Once welded shut, a truck's sensor column can't be reached from inside, yet it must bolt to the chassis from behind. Provide the threads.

Four M10 × 20 screws come through a 6.35 mm chassis wall and the column's 3 mm rear sheet. They lie 42 mm either side of the centre line, 30 and 115 mm above the column's foot. Inside, the column is 134 mm wide, and its rear corners are rounded at 3 mm. Cables run up in front of your part, so the screw ends must not stand out where they could chafe.

If someone leans on the column's top with 300 N, the screws see 180 N·m, pulling on the upper or lower pair. The column comes off for repair, so the threads should stand repeated use. Quantity: 300 a year.

One plate with four threads, rather than four loose nuts, keeps the holes in pitch and spreads the pull over the thin sheet. It is welded inside before the column is closed.

The pairs are 85 mm apart, so leaning pulls 180 / 0.085 = 2.1 kN on two screws, which is little for M10. Of each 20 mm screw, 9.4 mm is spent in the wall and sheet. The remaining 10.6 mm is a full diameter of thread. Plate of 12.7 mm takes all of it and leaves the screw's end 2 mm inside, away from the cables.

At 116 × 120 mm the plate has at least 16 mm of metal from each hole's centre to the edge. It stays 9 mm off the column's side walls, clear of the bend radii. Plain S235 is enough. The outline is laser-cut, and the holes are drilled and tapped.

The model, in CadQuery:

```python
"""Tower nut plate, drawn lying on the column's rear sheet at z = 0.

x runs across the column from its centre line. y is the height above the floor; the column's foot is at y = 1190.
"""

import cadquery as cq

T13 = 12.7
SIDES = (-1, 1)  # right, left
TOWER_BOLTS = [(s * 42, z) for s in SIDES for z in (1220, 1305)]


def make_tower_nut_plate():
    middle = (TOWER_BOLTS[0][1] + TOWER_BOLTS[1][1]) / 2
    return (
        cq.Workplane("XY")
        .center(0, middle)
        .rect(116, 120)
        .extrude(T13)
        .edges("|Z")
        .fillet(5)
        .cut(cq.Workplane("XY").pushPoints(TOWER_BOLTS).circle(10 / 2).extrude(T13))
    )


result = make_tower_nut_plate()
```
